Two 6001 ball bearings carry a robot's front wheel on a fixed 12 mm axle, and this part keeps their inner rings apart. From the inboard face of the first bearing, the rings occupy 0 to 8 mm and 24 to 32 mm. The shoulder of each inner ring is about 17 mm in diameter, and outside it comes the seal, which turns with the wheel.

A nut at the axle's end clamps the whole stack with up to 6 kN. That force must not reach the balls. The bearings are sealed, but some damp gets between them. Two go into each robot, so 60 a year.

The clamping force should run from ring to ring, so this is a plain sleeve 16 mm long, with its ends turned square. If it were short, tightening the nut would push the inner rings together and load the balls.

The outside is 15.5 mm, which keeps it on the inner rings and clear of the turning seals. The bore is 12.2 mm, so it slides over the axle without sticking.

After 0.3 mm chamfers, each end face runs from 12.8 to 14.9 mm, an area of about 46 mm². At 6 kN that is 130 MPa, roughly half the yield of 6061-T6. Aluminium bar is therefore strong enough, it doesn't rust in the damp, and it turns quickly.

CAD program (build123d, mm):

```python
"""Hub spacer. z = 0 is its inboard end, 8 mm outboard of the first bearing's inboard face."""

from functools import cache
from build123d import *

HUB_BEARINGS = (131, 155)


def outline(points, plane=Plane.XY, radius=0, grow=0):
    points = [Vector(p) for p in points]
    turn = sum(a.cross(b).Z for a, b in zip(points, points[1:] + points[:1]))
    with BuildSketch(plane) as sketch:
        Polygon(*[(p.X, p.Y) for p in points[::1 if turn > 0 else -1]], align=None)
        if grow:
            offset(amount=grow, kind=Kind.INTERSECTION)
        if radius:
            fillet(sketch.vertices(), radius)
    return sketch.sketch


def half_section(outside, bore=(), edge=0.5):
    """Half of a turned piece's section, from steps (diameter, from z, to z) in rising order; its edges are chamfered."""
    outer, inner = ([Vector(d / 2, z) for d, *ends in steps for z in ends] for steps in (outside, bore or [(0, outside[0][1], outside[-1][2])]))
    ring = outer + inner[::-1]
    ring = [p for k, p in enumerate(ring) if p != ring[k - 1]]
    points = []
    for before, p, after in zip(ring[-1:] + ring, ring, ring[1:] + ring[:1]):
        broken = edge and p.X > 0 and (p - before).cross(after - p).Z > 0 and min((p - before).length, (after - p).length) > 2.4 * edge
        points += [p + (q - p).normalized() * edge for q in (before, after)] if broken else [p]
    return outline(points, Plane.XZ)


def sleeve(bore, outside, length, edge=0):
    with BuildPart() as part:
        revolve(half_section([(outside, 0, length)], [(bore, 0, length)], edge), Axis.Z)
    return part.part


@cache
def make_hub_spacer():
    return sleeve(12.2, 15.5, HUB_BEARINGS[1] - HUB_BEARINGS[0] - 8, 0.3)


result = make_hub_spacer()
```
